At the middle of a carrier's front axle, a 40 mm pin lets the axle rock 7 degrees each way. The part wanted here joins axle and pin. It passes through two 4 mm axle faces, 130 mm apart over their outsides, and turns between two chassis plates 150 mm apart. Two flanged bronze bushes run on the pin, each 46 mm outside and 40 mm long, with flanges 2 mm thick. The worst steady load comes when one wheel pulls alone, with 2.2 kN at 920 mm to one side of the pin and 370 mm below it, while the pin carries 10.7 kN of weight. Mud and water get in, and two are made a year.

The pulling wheel tries to slew the axle with 2.2 kN × 0.92 m = 2.0 kN m, and only the distance between the bushes resists it. So the boss is as long as the chassis plates allow: 145 mm, plus two flanges, leaves 1 mm of end play. The bushes' middles are then 105 mm apart and take about 19 kN each sideways. The weight and the pull's height add up to 13 kN vertically. Together that is 23 kN, or 15 MPa on 40 x 40 mm, fair for slow rocking on bronze.

I turn it from S235 tube, 70 mm outside. The 13 mm wall stands up to welding on both faces. Welding still distorts the bore, so it is finished to 46 mm afterwards in one pass, which keeps both bushes in line. A tube bored to 46 mm at once would leave no metal for that pass, so I bore it to 44 mm only, which leaves 1 mm all round. The boss stands 7.5 mm proud of each face, room for the weld. The bore's chamfers are 2 mm, of which the pass leaves 1 mm to lead the bushes in.

The bushes have no seals, and without grease to keep mud and water out, grit would wear them. So I ask the pin's designer for an M6 grease nipple in the pin's front end, since the rear end holds the bolt of its cap, and for a 5 mm hole from there, 90 mm deep, that comes out sideways midway between the bushes. Grease then fills the 65 mm between them and pushes the dirt out past both flanges. It would also clog the pores of oil-filled bushes, the kind chosen so far, so I ask their designer for solid bronze instead, turned to the same sizes.

The model, in build123d:

```python
"""Rock boss."""

from math import radians, sin, tan
from build123d import *

ROCK_BOSS_D, ROCK_BOSS_BORE, ROCK_BOSS_L = 70, 44, 145  # the bore is finished to 46 after welding


def outline(corners):
    """A face through corners (u, v) or (u, v, radius)."""
    return rounded_face([(Vector(c[0], c[1]), c[2] if len(c) > 2 else 0) for c in corners])


def rounded_face(corners):
    ends = []
    for (before, _), (corner, radius), (after, _) in zip(corners[-1:] + corners, corners, corners[1:] + corners[:1]):
        a, b = (before - corner).normalized(), (after - corner).normalized()
        half = radians(a.get_angle(b)) / 2
        ends.append((corner + a * (radius / tan(half)), corner + (a + b).normalized() * (radius / sin(half) - radius), corner + b * (radius / tan(half))) if radius else (corner,))
    edges = []
    for this, following in zip(ends, ends[1:] + ends[:1]):
        if len(this) == 3:
            edges.append(Edge.make_three_point_arc(*this))
        if (following[0] - this[-1]).length > 1e-6:
            edges.append(Edge.make_line(this[-1], following[0]))
    return Face(Wire(edges))


def turned(profile, mode=Mode.ADD):
    """Revolves corners (radius, z) about z."""
    with BuildSketch(Plane.XZ) as sketch:
        add(outline(profile))
    revolve(sketch.sketch, Axis.Z, mode=mode)


def sleeve_profile(d, bore, length, outer=0.5, inner=0.5):
    """A tube on z = 0, with a lead-in at both ends."""
    r, b = d / 2, bore / 2
    return [(b + inner, 0), (r - outer, 0), (r, outer), (r, length - outer), (r - outer, length), (b + inner, length), (b, length - inner), (b, inner)]


with BuildPart() as part:
    turned(sleeve_profile(ROCK_BOSS_D, ROCK_BOSS_BORE, ROCK_BOSS_L, 1, 2))  # finishing leaves 1 of the bore's lead-in

result = part.part
```
